A hand lever air valve has to sit on the front of a steel beam, partly above its top edge, and this part carries it. From the middle of the valve's body, the beam's front face spans 4 to 29 mm below; the body is 55 mm long and 37 high, with a lever housing reaching 53.5 mm to the right. Three M4 screws at (0, 12.3), (-10.5, -12.3) and (10.5, -12.3) mm stand 5 mm out of the valve's back. The hand pushes with up to 30 N along the beam, and a lifting bar stands 73 mm to the right. Output is 40 a year.

Two of the three screws lie over the beam, so the plate must hold their threads without letting them hit it. At 6 mm thick it takes all 5 mm of screw and leaves 1 mm to the beam's face.

The plate is 83 × 39 mm, set off to the right so that it backs both the valve's body and the lever housing, where the hand pushes. Its right end is 54 mm from the valve's middle, 19 mm short of the lifting bar. It overlaps the beam by 14 mm, and its two ends are welded there; the nearest thread is 18.5 mm from an end, away from the weld's heat.

S235 plate welds readily to the beam. The outline is laser-cut with 2 mm corners, then the three holes are tapped M4.

The model, in build123d:

```python
"""Valve plate. Its origin lies under the middle of the valve's body."""

from build123d import *

VALVE_HOLES = ((0, 12.3), (-10.5, -12.3), (10.5, -12.3))
MOUNT_L, MOUNT_H, MOUNT_R, MOUNT_SHIFT = 83, 39, 2, (12.5, 1.5)
MOUNT_T = 6

with BuildPart() as plate:
    with BuildSketch():
        with Locations(MOUNT_SHIFT):
            RectangleRounded(MOUNT_L, MOUNT_H, MOUNT_R)
        with Locations(*VALVE_HOLES):
            Circle(4 / 2, mode=Mode.SUBTRACT)  # M4
    extrude(amount=MOUNT_T)

result = plate.part
```
